A 25 mm towing pin is pulled up by two springs and pressed down by a crank roller. One piece at its foot must join all these. Heights are from the axis of two side screws; "behind" is toward the crank.

- Pin: stands upright, with an M8 thread in its lower end.
- Side screws: one each side, 8 mm shoulder, M6 thread 11 mm long. They stop the piece turning in slots and carry 58 N of spring each.
- Roller: 5 mm wide, 19 to 24 mm behind the pin's axis. It presses at a height of 12.7 with up to 116 N, and wanders 28.5 mm to each side.
- Rubber buffer round the pin: 40 mm diameter, seated at 10.8, with a flat 10 mm behind the axis. It must not turn. A pin that flies up loads it with about 2 kN.
- The crank's face turns 27 mm behind the axis.
- A proximity sensor, 32.75 mm to one side, 17 mm in front and 6.3 mm up when the pin is raised, needs a gap of 1 mm.

Yearly need: 200.

The roller sets the size. It wanders 28.5 mm each way, so its track must be nearly 60 mm wide. Flat bar of 63.5 × 25.4 mm gives that, and puts the side face 1 mm from the sensor. The block is 50 mm deep: 25 mm behind clears the crank by 2 mm, and 25 mm in front covers the sensor. C45, blackened, stands up to the roller.

The bar's top is the roller's track, 12.7 mm above the side screws. In front of it the top is milled 1.9 mm lower as the buffer's seat. The ledge left behind faces the buffer's flat with 0.2 mm of play and keeps it from turning. It is relieved round the pin.

The pin stands in a blind 25 mm seat on an 8 mm floor, held by an M8 screw from below through a 9 mm hole. The M6 side threads are 13 mm deep, and their drill points stop about 2.7 mm short of the pin's seat.

The model, in FreeCAD:

```python
"""Pin block. Its underside lies on z = 0, so the side screws' axis is at z = 12.7. The pin's axis is x = y = 0, and +y is behind."""

import math
import FreeCAD as App
import Part
from FreeCAD import Vector

CLEAR = {3: 3.4, 4: 4.5, 5: 5.5, 6: 6.6, 8: 9}  # clearance holes, ISO 273
SHOULDER_TAP = 13
PITCH = {3: 0.5, 4: 0.7, 5: 0.8, 6: 1, 8: 1.25, 10: 1.5, 25: 1.5}
PIN_D = 25
PIN_STROKE = 50
PIN_HOUSING_ZS = (180, 320)
PIN_BLOCK, PIN_BLOCK_YS, PIN_BLOCK_Z, PIN_FLOOR = (63.5, 25.4), (-25, 25), 80, 8
BUFFER_H = 25
BUFFER_FLAT = 10
LEDGE_Y, LEDGE_RELIEF = BUFFER_FLAT + 0.2, 32  # a ledge on the block keeps the buffer from turning
LINER_WALL = 1.5  # wall and flange thickness of the plain bushes in which the pin slides
SIDES = (1, -1)
BUFFER_Z = PIN_HOUSING_ZS[0] - LINER_WALL - PIN_STROKE - BUFFER_H  # the buffer's underside above the floor, pin down; at full stroke its top meets the flange of the pin's lower bush


def tan(angle):
    return math.tan(math.radians(angle))


def boss(d, low, high):
    """A cylinder on the pin's axis, from low to high."""
    return Part.makeCylinder(d / 2, high - low, Vector(0, 0, low))


def tapped(d, depth, mouth, inward):
    """Blind threaded hole in a face: the thread to its depth, then the tap drill and its point."""
    core, end = (d - PITCH[d]) / 2, depth + 2 * PITCH[d]
    return [
        Part.makeCylinder(d / 2, depth, mouth, inward),
        Part.makeCylinder(core, end, mouth, inward),
        Part.makeCone(core, 0, core / tan(59), mouth + inward * end, inward),
    ]


def slab(xs, ys, zs):
    return Part.makeBox(xs[1] - xs[0], ys[1] - ys[0], zs[1] - zs[0], Vector(xs[0], ys[0], zs[0]))


def lead_in(d, z):
    """Chamfer of 0.5 at the upward mouth of a bore."""
    return Part.makeCone(d / 2 + 0.5, d / 2, 0.5, Vector(0, 0, z), Vector(0, 0, -1))


(w, h), step = PIN_BLOCK, BUFFER_Z - PIN_BLOCK_Z
block = slab((-w / 2, w / 2), PIN_BLOCK_YS, (0, h))
cuts = [
    slab((-w / 2, w / 2), (PIN_BLOCK_YS[0], LEDGE_Y), (step, h)),
    boss(LEDGE_RELIEF, step, h),
    boss(PIN_D, PIN_FLOOR, h),
    lead_in(PIN_D, step),
    boss(CLEAR[8], 0, h),
]
for s in SIDES:
    cuts += tapped(6, SHOULDER_TAP, Vector(s * w / 2, 0, h / 2), Vector(-s, 0, 0))
for tool in cuts:
    block = block.cut(tool)

result = block.removeSplitter()
Part.show(result)
```
